A folded sheet guard shields a cylinder rod from rubble. It hangs on the pin in the rod's eye and would swing round it. This piece ties it to the eye. Datum: the pin's axis; x away from the rod, y towards the guard's base.

- The eye is 50 mm wide and has a flat at x = 28, with two M6 threads at y = 0, 13 mm either side of the middle.
- The guard's base has its inner face at y = 42 and ends at x = 32.8.
- A link's bosses turn beside the eye, from 25.5 mm off the middle.
- The guard weighs about 2.2 kg, with its centre about 200 mm from the pin: 4.4 N·m, and perhaps 20 as the breaker hammers.
- 100 a year.

A flat plate across the end is enough: welded to the guard's base, screwed to the eye. I make it of S235, like any small sheet part that is welded and painted, laser-cut from 4.76 mm. That fills the space from the eye's flat to the guard's end exactly.

It is 48 mm wide, so the link's bosses pass with 1.5 mm to spare. It runs from the guard's base at y = 42 to 12 mm beyond the screws. The two holes are 6.6 mm for M6.

The eye's flat is about 21 mm high. Shaken with 20 N·m, the plate levers on its edge, 10.8 mm from the screws: 1.9 kN, or 0.9 on each M6, which is light. A bent-up tab on the guard itself would save a weld but not reach the flat squarely.

CAD program (FreeCAD, mm):

```python
"""Rod guard end. Here x runs towards the guard's base (the brief's y), y along the pin, and z away from the rod; z = 0 is the eye's flat, 28 from the pin's axis."""

import FreeCAD as App
import Part
from FreeCAD import Vector

T5 = 4.76
CLEAR = {3: 3.4, 4: 4.5, 5: 5.5, 6: 6.6, 8: 9, 10: 11, 12: 13.5, 16: 17.5}
SADDLE_SCREWS = 26
EYE_HALF = 25
ROD_GUARD_UNDER = 42


def about(size, middle=0):
    return (middle - size / 2, middle + size / 2)


def block(x, y, z):
    return Part.makeBox(x[1] - x[0], y[1] - y[0], z[1] - z[0], Vector(x[0], y[0], z[0]))


def holes(d, at, start, end):
    """Holes along z between two heights."""
    return [Part.makeCylinder(d / 2, end - start, Vector(x, y, start)) for x, y in at]


plate = block((-12, ROD_GUARD_UNDER), about(2 * EYE_HALF - 2), (0, T5))
plate = plate.cut(holes(CLEAR[6], [(0, y) for y in about(SADDLE_SCREWS)], -1, T5 + 1))

result = plate
Part.show(result)
```
